- Catches the swinging arm that props up a folding balcony table, so that it can't swing back under load.
- Datum: middle of the top; heights go down from the underside of a 23 mm thick wooden batten. The block sits against the batten's front edge, 243 mm from the top's hinge line.
- The arm is 18 mm thick. It sweeps in from the left, its upper edge level with the batten's underside, and must stop against a face 11 mm right of the middle. The batten, not the block, rests on it.
- The top may be held up to 5.5 degrees high meanwhile, or left resting low.
- Folded, the block passes round a post that reaches 9 mm to either side of the middle. Beside the post, out to 17 mm left, the pin of a hinge below must draw out upwards past the block. Left of that there is 13 mm of depth. The frame's back is 25 mm deep; a railing may lie beyond.
- Lifting the free edge, 413 mm from the hinges, by 15 to 25 mm should release the arm.
- Wet; 10,000 a year.

The block must stop the arm from a lifted top, guide it under a low one and then hold it. An acacia strip, 130 x 53 x 15 mm, does this with one open profile that a cutter can pass through.

The notch runs from 17 mm left to 11 mm right, which clears the post and the hinge pin's way out. Its floor is 1 mm above the batten's underside, so the batten bears.

The left cheek is 12 mm deep and fits the 13 mm available. The free edge rises 12 x 413 / 243 = 20 mm to release the arm. An 18 degree ramp leads up to this cheek and also backs it, so it isn't a thin finger of short grain.

The right cheek is 30 mm deep. With the top fully lifted, the block rises about 25 mm, and 5 mm still meets the arm. The price is that it stands 5 mm behind the folded frame and may touch a railing. Two countersunk holes, 70 mm apart, take screws into the batten.

CAD program (CadQuery, mm):

```python
"""Catch block. The origin is its middle, 3.5 mm below the batten's underside; on the open table X runs right, Y down and Z towards the top's hinges."""

import cadquery as cq

STOCK = 18  # thickness of most strips
EDGE_R, SANDED = 2, 0.5  # eased edges; the bevel that sanding leaves on a sawn end
KNUCKLE_D = 6
HEAVY_KNUCKLE_D = 8
SCREW_HEAD_D = 7
CLEARANCE_D = 3.8
TOP_T = 30
SLAT_T = 10
FRAME_Y = TOP_T + KNUCKLE_D / 2  # front face, over the hinge pins
PLAY = 2
PIVOT_X = -(STOCK + HEAVY_KNUCKLE_D) / 2
BRACKET_EDGE = PIVOT_X - HEAVY_KNUCKLE_D / 2
BATTEN_T = FRAME_Y - SLAT_T
BATTEN_Y = SLAT_T + BATTEN_T / 2
BLOCK_L, BLOCK_T, BLOCK_SCREW_XS = 130, 15, (-35, 35)
LOW_CHEEK, TALL_CHEEK, CHEEK_W = 12, 30, 8  # the tall one stops the arm however high the top is lifted
NOTCH_LEFT, NOTCH_RIGHT = BRACKET_EDGE, STOCK / 2 + PLAY  # the lower hinge pin can be drawn out through it
BLOCK_H = BATTEN_T + TALL_CHEEK
BLOCK_Y = SLAT_T + BLOCK_H / 2
NOTCH_FLOOR, CHEEK_TOP = FRAME_Y - 1 - BLOCK_Y, FRAME_Y + LOW_CHEEK - BLOCK_Y  # from the block's middle; the batten bears, not the floor
RAMP = [(-BLOCK_L / 2, NOTCH_FLOOR), (NOTCH_LEFT - CHEEK_W, CHEEK_TOP)]
RIGHT = (1, 0, 0)
DOWN = (0, 0, -1)


def sawn_strip(length, width, height):
    """A strip whose ends are only sawn and sanded."""
    return (
        cq.Workplane("XY")
        .box(length, width, height)
        .edges("|X").fillet(EDGE_R)
        .faces("<X or >X").edges().chamfer(SANDED)
    )


notch = (
    cq.Workplane("XY")
    .polyline([*RAMP, (NOTCH_LEFT, CHEEK_TOP), (NOTCH_LEFT, NOTCH_FLOOR), (NOTCH_RIGHT, NOTCH_FLOOR),
               (NOTCH_RIGHT, BLOCK_H / 2), (-BLOCK_L / 2, BLOCK_H / 2)])
    .close()
    .extrude(BLOCK_T, both=True)
)

block = (
    sawn_strip(BLOCK_L, BLOCK_H, BLOCK_T)
    .cut(notch)
    .copyWorkplane(cq.Workplane(cq.Plane((0, BATTEN_Y - BLOCK_Y, -BLOCK_T / 2), RIGHT, DOWN)))
    .pushPoints([(x, 0) for x in BLOCK_SCREW_XS])
    .cskHole(CLEARANCE_D, SCREW_HEAD_D, 90)
)

result = block
```
